Two aluminium tubes of a table's lifting column slide one inside the other, with flat faces 2 mm apart. This part guides one tube on the other and takes up the play.

- It sits in an M20 x 1.5 thread right through a 5 mm tube wall, and bears on the opposite tube's face.
- It is set to about 0.05 mm of play, and must then keep its setting by itself.
- Some pads are set from behind. Others can be reached only from the rubbing side, through a 10 mm hole in the opposite tube.
- It may stand at most 0.5 mm proud of the wall's far face.
- Load up to 1,220 N at rest; sliding at 9 mm/s, without grease, indoors.
- 2,400 a year.

The pad has to be bearing and adjusting screw in one, so I turn it from acetal rod, which slides dry on aluminium, and thread it M20 x 1.5.

Its length is the wall plus the gap: 5 + 2 = 7 mm. Set to 0.05 mm of play, it then ends almost flush with the wall's far face.

The key socket is a hexagon 8.4 mm across flats and runs right through, so the same 8 mm key works from behind or from the rubbing side. That key is 9.2 mm over its corners and passes the 10 mm hole.

A 1 mm slit from the socket out through one side opens the ring. The pad is made 0.25 mm over size, so that it springs against its thread and holds its setting. But as the ring closes, its socket shrinks by about as much: one of 8.1 mm comes down to 7.85 mm, and the 8 mm key no longer enters. So I make the socket 8.4 mm across flats, which leaves about 8.15 mm in the thread; the thread itself is turned to 20.25 mm, where the model shows the nominal 20 mm.

Both ends have a 0.8 mm chamfer. The face that remains is about 200 mm², or some 17 mm² less where it stands before a 10 mm hole, so 1,220 N presses with under 7 MPa.

The model, in CadQuery:

```python
"""Glide pad."""

import math
import cadquery as cq

PAD_THREAD = (20, 1.5)
PAD_L = 7
PAD_SOCKET = 8.4  # across flats, as made; it closes by about 0.25 in the thread, and the key must still enter
PAD_SLIT = 1


def rod(d, length, edge=0.5):
    return cq.Workplane("XY").circle(d / 2).extrude(length).edges("%CIRCLE").chamfer(edge)


result = (
    rod(PAD_THREAD[0], PAD_L, 0.8)
    .faces(">Z")
    .workplane(origin=(0, 0, PAD_L))
    .polygon(6, PAD_SOCKET / math.cos(math.pi / 6))
    .cutThruAll()
    .faces(">Z")
    .workplane(origin=(0, 0, PAD_L))
    .moveTo(PAD_THREAD[0] / 2, 0)
    .rect(PAD_THREAD[0], PAD_SLIT)
    .cutThruAll()
)
```
